- Upper housing and carrying handle of a floor mopping robot. Datum: floor level under the centre; X along the length, Z up.
- Chassis sockets, 2 mm deep, receive it: floors at z = 94 at (±24, ±60), and at z = 105 at (130, 18) and (-130, -18). Those at (24, 60) and (-24, -60) are 6.7 mm wide and locate it; the rest are 7.4 mm.
- Its long edges sit over a splash cover whose rim rises from z = 90 at x = 0 to 100 at x = ±135. At both ends it meets chassis feet 24.6 mm wide at z = 46. The feet are hollow, 20.6 mm wide inside, and take its tongues.
- The charger's plug enters at the -X end, through a 12 mm opening centred on y = 0, z = 46; its upper half is in the shell.
- A bumper wraps each long side below the splash cover's rim and moves 3 mm inward. The shell keeps its ends from rising: they have shelves with their tops at z = 83.2 at (±156.4, ±25).
- A 25 mm lamp ring at x = 88 and a 10 mm window at x = 114 show through the top. Their board's upper face is at z = 114, held at (88, ±19.5).
- A separate grip, up to 37 mm wide, fits under the handle. Its two 2.9 mm screws come up through the shell at (±58, 0), with their heads seated at z = 118.3.
- A hand leans on the handle with 60 N.
- Splashes and detergent; whole robot within 410 x 225 x 160 mm.
- 60,000 a year.

The shell has to be light and tough, with many fixing points inside, so it is moulded in ABS with a 2.5 mm wall.

The handle is moulded in one with the dome, as an arch 38 mm wide and about 4 mm thick over a scoop. On its 134 mm span, 60 N gives 60 x 134 / 4 / (38 x 4² / 6) = 20 MPa, about half of what ABS bears, even without the grip. The scoop flares by 1.5 degrees to both sides, so that two slides can meet under the arch and draw out.

Six bosses, 6.4 mm at the tip, reach down to the chassis sockets. Their chamfered ends find the sockets blind, and only two fit closely, so shrinkage over the length doesn't jam the rest. Screws enter them from below, which leaves the top clean.

Collars inside the dome give the ring and the window flat seats, since the dome itself slopes there. Two 6 mm posts carry their board.

The model, in FreeCAD:

```python
"""Top shell."""

import math

import FreeCAD as App
import Part
from FreeCAD import Vector

LENGTH, DEPTH, HEIGHT = 368, 201, 144  # the height is with dry, unpressed pile
BELT_Z = 46
HEM_Z = 13
TUCK = 7  # how far the lower edge stands in from the widest line
WAIST, WAIST_RISE = 4, 2.5  # the hollow between the lobes, and how it deepens toward the seam
END_FULL, SIDE_FULL = 2.2, 1.95  # fullness of the dome, lengthwise and across
WALL, DRAFT, SLIGHT = 2.5, 1, 0.6  # slight: the draft of pins, pilot holes and tall ribs
SEAM = [(0, 87), (50, 88), (100, 92.5), (135, 97), (160, 90.5), (190, 68)]  # the bumper's upper edge: x, z
SEAM_GAP, SEAM_CORNER = 3.3, 12
STRIP_HALF, STRIP_FLARE = 10.5, 0.055  # the white strip down each end, at the hem, and how it widens
END_GAP = 3.5
SCOOP_R, SCOOP_Z, SCOOP_FLARE, SCOOP_BLEND = 100, 107.5, 1.5, 4
ARCH_R, ARCH_W, ARCH_CROWN, ARCH_EDGE = 370, 38, 1.1, 1.7
ARCH_T = 4.3  # even from end to end
GRIP_SCREW_X = 58
GRIP_SEAT_Z = 118.3
BUTTON_X = 88
RING_D = 25
RING_SEAT_Z = 124
WINDOW_X = 114
WINDOW_D = 10
WINDOW_TOP = 126.6
WINDOW_SEAT_Z = 120
PAD_X = 82
PIER_X = 170.7
PILOT = 2.3
SHELL_POSTS = [(24, 60, 94), (-24, 60, 94), (130, 18, 105)]  # x, y, top; again half a turn round
SHELL_BOSS = 6.4
TAB_T = 2.4
KEEPER, SHELF_Z, KEEPER_GAP = (156.4, 25), 82, 0.4  # a rib of the shell holds each end of a bumper down, so that a low push doesn't cock it
JACK_OPENING = 12
BOARD_HOLE = 3.2
TOP_SCREW_Y = 19.5
TOP_Z = 114
CORNERS = [(1, -1), (-1, -1), (1, 1), (-1, 1)]

SHELL_SEATS = [(s * x, s * y, z) for s in (1, -1) for x, y, z in SHELL_POSTS]


def cone(x, y, root, tip, d, draft=DRAFT):
    """A boss or a cored hole along Z: d across at its tip, growing toward its root."""
    high, base, way = abs(tip - root), Vector(x, y, root), Vector(0, 0, tip - root)
    if not draft:
        return Part.makeCylinder(d / 2, high, base, way)
    return Part.makeCone(d / 2 + high * math.tan(math.radians(draft)), d / 2, high, base, way)


def slab(x, y, root, tip, length, width, draft=DRAFT):
    """A rib, pad or pocket along Z: length by width at its root, tapering toward its tip."""
    inset = abs(tip - root) * math.tan(math.radians(draft))
    outlines = []
    for z, dx, dy in [(root, length / 2, width / 2), (tip, length / 2 - inset, width / 2 - inset)]:
        corners = [(-dx, -dy), (dx, -dy), (dx, dy), (-dx, dy), (-dx, -dy)]
        outlines.append(Part.makePolygon([Vector(x + u, y + v, z) for u, v in corners]))
    return Part.makeLoft(outlines, True, True)


def tipped(solid, size=0.5):
    """A post, pin or tongue with a lead-in chamfer at its lower end."""
    return solid.makeChamfer(size, min(solid.Faces, key=lambda f: f.CenterOfMass.z).Edges)


def pilot(x, y, mouth, end):
    """The cored hole for a thread-forming screw."""
    return cone(x, y, mouth, end, PILOT + 0.1 - 2 * abs(end - mouth) * math.tan(math.radians(SLIGHT)), SLIGHT)


def along_x(x0, x1, y, z, d):
    return Part.makeCylinder(d / 2, abs(x1 - x0), Vector(x0, y, z), Vector(x1 - x0, 0, 0))


def layer(z0, z1):
    return Part.makeBox(2 * LENGTH, 2 * DEPTH, z1 - z0, Vector(-LENGTH, -DEPTH, z0))


def plan(a, b, waist, z):
    """The body's outline at one height: two round lobes joined by a shallow waist."""
    lobe = a * (1 - 2 * PAD_X / LENGTH)
    quarter = [((a - lobe) * k / 4, b - waist * math.cos(k * math.pi / 8) ** 2) for k in range(4)]
    quarter += [(a - lobe + lobe * math.sin(k * math.pi / 14), b * math.cos(k * math.pi / 14)) for k in range(8)]
    half = quarter[::-1] + [(-x, y) for x, y in quarter[1:]]
    points = [Vector(x, y, z) for x, y in half + [(x, -y) for x, y in half[-2:0:-1]]]
    curve = Part.BSplineCurve()
    curve.interpolate(Points=points, PeriodicFlag=True, Parameters=[float(k) for k in range(len(points) + 1)])
    return Part.Wire([curve.toShape()])


def skin(inset=0):
    """The outer body, or the room that lies inset within it."""
    a, b, dome = LENGTH / 2 - inset, DEPTH / 2 - inset, HEIGHT - BELT_Z - inset
    rows = []
    for z in (3, 17, 31):
        tuck = TUCK * ((BELT_Z - z) / (BELT_Z - HEM_Z)) ** 2
        rows.append(plan(a - tuck, b - tuck, WAIST, z))
    for h in (0, 0.15, 0.3, 0.44, 0.57, 0.68, 0.77, 0.85, 0.91, 0.95, 0.98):
        waist = WAIST * (1 - h**4) + WAIST_RISE * math.sin(math.pi * h) ** 2
        rows.append(plan(a * (1 - h**END_FULL) ** (1 / END_FULL), b * (1 - h**SIDE_FULL) ** (1 / SIDE_FULL), waist, BELT_Z + dome * h))
    return Part.makeLoft(rows, True, False, False, 8)


def under_seam(rise):
    """All that lies below the seam, raised by rise."""
    points = [Vector(-x, 0, z + rise) for x, z in SEAM[:0:-1]] + [Vector(x, 0, z + rise) for x, z in SEAM]
    far = LENGTH / 2 + 40
    seam = Part.BSplineCurve()
    seam.interpolate(points)
    rest = Part.makePolygon([
        points[-1],
        Vector(far, 0, points[-1].z),
        Vector(far, 0, -30),
        Vector(-far, 0, -30),
        Vector(-far, 0, points[0].z),
        points[0],
    ])
    section = Part.Wire([seam.toShape(), *rest.Edges])
    return Part.makeLoft([section.translated(Vector(0, y, 0)) for y in range(-120, 121, 20)], True, False, False, 8)


def bumper_zone(gap=0, rise=0):
    """The part of space that the front bumper takes, grown by a gap at its ends and a rise at its top."""
    front = Part.makeBox(1000, 1000, 300, Vector(-500, -500, 0))
    front.Placement = App.Placement(
        Vector(0, -STRIP_HALF - END_GAP + gap, HEM_Z),
        App.Rotation(Vector(1, 0, 0), 90 + math.degrees(math.atan(STRIP_FLARE))),
    ) * front.Placement
    zone = under_seam(rise).common(front)
    edges = [e for e in zone.Edges if e.Length > LENGTH and e.CenterOfMass.z > BELT_Z and e.CenterOfMass.y > -DEPTH / 2]
    return zone.makeFillet(SEAM_CORNER + rise, edges)


def scoop(grow=0):
    """The hollow under the handle; it flares to both sides."""
    crest, flare, reach = 150, math.radians(SCOOP_FLARE), DEPTH * 0.7
    r = SCOOP_R + grow
    y1, r1 = crest * math.sin(flare), r + crest * (1 - math.cos(flare))
    r2 = r1 + (reach - y1) * math.tan(flare)
    axis_z = SCOOP_Z + SCOOP_R
    floor = Part.Arc(Vector(0, -y1, axis_z + r1), Vector(0, 0, axis_z + r), Vector(0, y1, axis_z + r1)).toShape()
    outline = [(y1, r1), (reach, r2), (reach, 0), (-reach, 0), (-reach, r2), (-y1, r1)]
    rest = Part.makePolygon([Vector(0, y, axis_z + z) for y, z in outline])
    face = Part.Face(Part.Wire([floor, *rest.Edges]))
    return face.revolve(Vector(0, 0, axis_z), Vector(0, 1, 0), 360)


def bow(section, radius, top, angle):
    """A section in Y and Z, swung both ways about a crosswise axis."""
    centre, axis = Vector(0, 0, top - radius), Vector(0, 1, 0)
    return section.rotated(centre, axis, -angle).revolve(centre, axis, 2 * angle)


def arch():
    half, lift = ARCH_W / 2, ARCH_W / 2 * math.tan(math.radians(DRAFT))
    crown_end = Vector(0, half - ARCH_EDGE, HEIGHT - ARCH_CROWN)
    crown = Part.Arc(Vector(0, ARCH_EDGE - half, HEIGHT - ARCH_CROWN), Vector(0, 0, HEIGHT), crown_end).toShape()
    side = Vector(0, half - 0.05, HEIGHT - ARCH_CROWN - ARCH_EDGE)
    curve = Part.BSplineCurve()
    curve.interpolate(
        Points=[crown_end, side],
        InitialTangent=crown.tangentAt(crown.LastParameter),
        FinalTangent=Vector(0, 0.04, -1),
    )
    shoulder = curve.toShape()
    underside = Part.makePolygon([
        side,
        Vector(0, half, HEIGHT + lift - ARCH_T),
        Vector(0, 0, HEIGHT - ARCH_T),
        Vector(0, -half, HEIGHT + lift - ARCH_T),
        Vector(0, -side.y, side.z),
    ])
    other_shoulder = shoulder.mirror(Vector(0, 0, 0), Vector(0, 1, 0))
    section = Part.Face(Part.Wire([crown, shoulder, *underside.Edges, other_shoulder]))
    return bow(section, ARCH_R, HEIGHT, 13).common(scoop(WALL / 2))


def dome(inset):
    return skin(inset).cut(scoop(inset))


def shell_openings():
    return [cone(BUTTON_X, 0, RING_SEAT_Z - 1, HEIGHT, RING_D + 0.1), cone(WINDOW_X, 0, WINDOW_SEAT_Z - 1, WINDOW_TOP + 4, WINDOW_D + 0.1)]


def jack_opening():
    return along_x(-PIER_X - 3, -LENGTH / 2 - 5, 0, BELT_Z, JACK_OPENING)


def make_top_shell():
    room, mid_wall = dome(WALL), dome(WALL / 2)
    zone = bumper_zone(END_GAP, SEAM_GAP)
    shell = dome(0).cut([zone, zone.rotated(Vector(0, 0, 0), Vector(0, 0, 1), 180)])
    shell = shell.cut(layer(0, BELT_Z))
    rim = [e for e in shell.Edges if isinstance(e.Curve, Part.BSplineCurve) and e.BoundBox.ZMin > SCOOP_Z - 5]
    shell = shell.makeFillet(SCOOP_BLEND, rim)
    shell = shell.cut(room)
    shell = shell.fuse(arch())
    # Bosses, collars, the bumpers' keepers and the tongues that enter the chassis
    inside = [tipped(cone(x, y, HEIGHT, z, SHELL_BOSS, SLIGHT), 0.6) for x, y, z in SHELL_SEATS]
    inside += [cone(BUTTON_X, s * TOP_SCREW_Y, HEIGHT, TOP_Z, 6, SLIGHT) for s in (1, -1)]
    inside += [cone(s * GRIP_SCREW_X, 0, HEIGHT, GRIP_SEAT_Z, 7.4) for s in (1, -1)]
    inside += [cone(BUTTON_X, 0, HEIGHT, RING_SEAT_Z, RING_D + 4.2), cone(WINDOW_X, 0, HEIGHT, WINDOW_SEAT_Z, WINDOW_D + 3.6)]
    inside += [slab(sx * 181, sy * 8.2, 85, BELT_Z, 10, 2.1, SLIGHT) for sx, sy in CORNERS]
    inside += [slab(sx * KEEPER[0], sy * KEEPER[1], 100, SHELF_Z + TAB_T / 2 + KEEPER_GAP, 4.6, 2, SLIGHT) for sx, sy in CORNERS]
    shell = shell.fuse([feature.common(mid_wall) for feature in inside])
    shell = shell.fuse([tipped(slab(sx * 178.6, sy * 8.2, BELT_Z, BELT_Z - 4, 4.2, 1.2), 0.3) for sx, sy in CORNERS])
    shell = shell.removeSplitter()
    holes = [pilot(x, y, z, z + 30).common(room) for x, y, z in SHELL_SEATS]
    holes += [pilot(BUTTON_X, s * TOP_SCREW_Y, TOP_Z, TOP_Z + 30).common(room) for s in (1, -1)]
    holes += [cone(s * GRIP_SCREW_X, 0, GRIP_SEAT_Z - 1, GRIP_SEAT_Z + 11, BOARD_HOLE, 0) for s in (1, -1)]
    return shell.cut([*holes, *shell_openings(), jack_opening()])


result = make_top_shell()
Part.show(result)
```
